This is the tube of a stainless cable gland, clamped in a box wall. Heights are from the floor that carries its plastic insert.

- Wall: 1.5 to 6 mm, hole 50.2 to 50.5. Entry thread M50 x 1.5, 6 to 15 long, for a locknut giving 2,500 N.
- Wall seal: O-ring 50 x 1.8.
- Insert: base Ø42, 2.7 high, carrying an O-ring 41 x 2; then Ø44.4 up to 8.5, flaring to Ø45.1 at 13.5. Six keys at 60 degrees, 5 wide, 40.8 across, reach 5 below the floor.
- Cap: M50 x 1.5, foot at 8.5, moving down 5. Its inner shoulder, Ø47.2 inside and 10 above its foot, must then stop on the body.
- Thrust on the floor: 5,600 N.
- 54 mm open spanner.
- Passes a 35 mm cable, fed from the entry end.
- Outdoors, wet, 5 bar.
- 10,000 a year.

The body must seal to the wall, carry the insert and stop the cap. I turn it from stainless 303 hollow bar, mill the flats and broach the keyways.

- **Seat:** Ø45.1 leaves 1.55 mm for the 2 mm cord, a 22% squeeze. The mouth opens to 46.1 to lead the ring in. The rim stands 13.5 above the floor, where the cap's shoulder lands after 5 mm.
- **Wall under the cap thread:** about 1.5 mm at the root. 5,600 N on 224 mm² is 25 MPa.
- **Keyways:** 5.3 wide and 41.5 across. They run out in the funnel, so the broach passes through.
- **Collar:** Ø51.4 and 1.35 high, inside the wall O-ring. It stops the squeeze at 25% and then seats on the wall. Its dovetailed flank holds the ring up.
- **Undercut:** its 45 degree flank keeps a thin wall centred under the collar.
- **Bore:** 35.8, with a funnel from the entry end.
- **Hexagon:** 53.9 across flats and 6 high.

The model, in CadQuery:

```python
"""Body. The entry end is z = 0; the floor that carries the insert is at z = 22.5."""

from math import cos, radians, tan
import cadquery as cq

THREAD_D = 50
THREAD_CHAMFER = 1
UNDERCUT_D = 47.7  # DIN 76-1
EDGE_R = 0.4
FLATS = 53.9
CORNERS_D = 60
ENTRY_L = 15  # passes a gland hole M50, 50.2 to 50.5
FLANGE_H = 6
FLANGE_ANGLE = 25
NECK_W = 1.2
COLLAR_D = 51.4  # keeps the ring off the hole's edge
COLLAR_H = 1.35  # ends the ring's squeeze at 25%
COLLAR_ANGLE = 30  # dovetail that holds the ring up against the hexagon
RUN_OUT_W = 0.4  # floor of the entry thread's undercut, whose upper flank centres a thin wall
BODY_H = 36
ENTRY_BORE_D = 43
BODY_BORE_D = 35.8
FUNNEL_Z = 11  # leads a cable from the entry end into the insert
FUNNEL_ANGLE = 30
BORE_CHAMFER = 0.4
SEAT_D = 45.1  # takes the insert's crown and squeezes the inner O-ring by 22%
SEAT_H = 13.5  # its floor bears the cap's thrust
SEAT_MOUTH_D = 46.1  # lead-in for the inner O-ring
SEAT_MOUTH_H = 2.5
KEYS = 6
KEYWAY_W = 5.3
KEYWAY_D = 41.5


def slope(run, angle):
    return run * tan(radians(angle))


UNDERCUT_DEPTH = (THREAD_D - UNDERCUT_D) / 2
FLANGE_TOP = ENTRY_L + FLANGE_H
FLANGE_DROP = slope((CORNERS_D - FLATS) / 2, FLANGE_ANGLE)
COLLAR_Z = ENTRY_L - COLLAR_H
COLLAR_ROOT_D = COLLAR_D - 2 * slope(COLLAR_H, COLLAR_ANGLE)
RUN_OUT_Z = COLLAR_Z - UNDERCUT_DEPTH - RUN_OUT_W
FUNNEL_TOP = FUNNEL_Z + slope((ENTRY_BORE_D - BODY_BORE_D) / 2, 90 - FUNNEL_ANGLE)
SEAT_Z = BODY_H - SEAT_H


def half_section(*corners):
    """Corners given as (diameter, height), for a sketch that is revolved."""
    return [(d / 2, z) for d, z in corners]


def corner_at(d, z):
    return cq.selectors.NearestToPointSelector((d / 2, z, 0))


section = (
    cq.Sketch()
    .polygon(half_section(
        (ENTRY_BORE_D, 0),
        (THREAD_D - 2 * THREAD_CHAMFER, 0),
        (THREAD_D, THREAD_CHAMFER),
        (THREAD_D, RUN_OUT_Z - UNDERCUT_DEPTH),
        (UNDERCUT_D, RUN_OUT_Z),
        (UNDERCUT_D, RUN_OUT_Z + RUN_OUT_W),
        (THREAD_D, COLLAR_Z),
        (COLLAR_D, COLLAR_Z),
        (COLLAR_ROOT_D, ENTRY_L),
        (CORNERS_D, ENTRY_L),
        (CORNERS_D, FLANGE_TOP - FLANGE_DROP),
        (FLATS, FLANGE_TOP),
        (UNDERCUT_D, FLANGE_TOP),
        (UNDERCUT_D, FLANGE_TOP + NECK_W),
        (THREAD_D, FLANGE_TOP + NECK_W + UNDERCUT_DEPTH),
        (THREAD_D, BODY_H - THREAD_CHAMFER),
        (THREAD_D - 2 * THREAD_CHAMFER, BODY_H),
        (SEAT_MOUTH_D, BODY_H),
        (SEAT_D, BODY_H - SEAT_MOUTH_H),
        (SEAT_D, SEAT_Z),
        (BODY_BORE_D + 2 * BORE_CHAMFER, SEAT_Z),
        (BODY_BORE_D, SEAT_Z - BORE_CHAMFER),
        (BODY_BORE_D, FUNNEL_TOP),
        (ENTRY_BORE_D, FUNNEL_Z),
        (ENTRY_BORE_D, 0)))
    .vertices(
        corner_at(ENTRY_BORE_D, 0)
        + corner_at(COLLAR_ROOT_D, ENTRY_L)
        + corner_at(UNDERCUT_D, FLANGE_TOP))
    .fillet(EDGE_R)
)

hexagon = cq.Workplane("XY").polygon(6, FLATS / cos(radians(30))).extrude(BODY_H)

# Keyways that keep the insert from turning with the cap
keyway_section = (
    cq.Sketch()
    .parray(KEYWAY_D / 4, 0, 360, KEYS)
    .rect(KEYWAY_D / 2, KEYWAY_W)
    .reset()
    .clean()
)
keyways = cq.Workplane("XY").placeSketch(keyway_section).extrude(BODY_H)

result = (
    cq.Workplane("XZ")
    .placeSketch(section)
    .revolve(360, (0, 0, 0), (0, 1, 0))
    .intersect(hexagon)
    .cut(keyways)
)
```
